Design the hard stop for a robot's elbow joint. It sits on a flat face of the elbow housing, square to the joint axis; take the axis and that face as datum.

The upper arm turns against it with a rib 14° wide, which covers radii of 57.5 to 83.5 and starts 1.8 above the face. Working travel is 288°, and the rib should touch 1.5° past each end. The arc that it never enters has its middle 155° from the housing's x axis, which runs along the forearm away from the tool; count anticlockwise as you look onto the face. It touches rubber pads, 14 wide, 13 high and 8 thick, which are glued to your piece.

The flat face can be machined out to a radius of 90. The arm's barrel fills the middle, to a radius of 60 at the face and 67 at 21 mm above it.

At the drive's peak of 107 N m the rib pushes with 1.4 kN, from either side. It can also run in at 200° a second, with 7 kg at the tool flange, up to 0.49 m from the axis. Dry, indoors. 800 a year.

The rib and its travel take 14 + 288 + 3 = 305° of the circle, so 55° is left for the block with its pads. I centre it at a radius of 75, where the rib covers its full width.

The block is a piece of a ring, 15 wide and 15 high, cut back at each end by the 8 mm of a pad so that the rubber faces lie 27.5° either side of the middle. Its outline is flat, so a laser cuts it from 15 mm S235 plate. The holes are drilled and reamed in a jig, then it is zinc plated.

Two M6 screws hold it down, 12° either side of the middle. They have clearance and would slip under a blow, so a hardened 6 mm dowel between them takes the push: 1,400 / 28.3 = 49 MPa in shear. A blow at full speed is harder. The 7 kg move at 0.49 × 3.49 = 1.7 m/s and carry 10 J. If the pad gives half its 8 mm under an evenly rising force, that peaks at 2 × 10 / 0.004 = 5,000 N, or 177 MPa in the dowel, and the forearm and the drive add to it. A hardened dowel stands about 1,000 MPa, so it won't shear, but its hole in the aluminium housing may widen. So the first arm is run into the stop from both sides at full speed with its 7 kg, and the hole is gauged before the series starts. The screw heads end 21 above the face and stay clear of the barrel.

CAD program (OpenSCAD, mm):

```openscad
// J3 stop block.

$fn = 96;

CLEAR_6 = 6.6;
PIN_PRESS = 0.03;

// J3 stop
r = 75;
angle = 155;
reach = 27.5;
screws = 12;
width = 15;
height = 15;
STOP_PAD = 8;
STOP_PIN = 6;

eps = 0.5;

function polar(r, angle) = r * [cos(angle), sin(angle)];

function half(r) = reach - asin(STOP_PAD / r);

function arc(r, from, to) = [for (i = [0:$fn]) polar(r, from + (to - from) * i / $fn)];

// A piece of a ring about the joint's axis, cut back at each end for a pad.
module stop_outline() {
    outer = r + width / 2;
    inner = r - width / 2;
    polygon(concat(
        arc(outer, angle - half(outer), angle + half(outer)),
        arc(inner, angle + half(inner), angle - half(inner))
    ));
}

module hole(spot, d) {
    translate([spot.x, spot.y, -eps])
        cylinder(d = d, h = height + 2 * eps);
}

module stop_holes() {
    for (way = [1, -1])
        hole(polar(r, angle + way * screws), CLEAR_6);
    hole(polar(r, angle), STOP_PIN + PIN_PRESS);
}

difference() {
    linear_extrude(height) stop_outline();
    stop_holes();
}
```
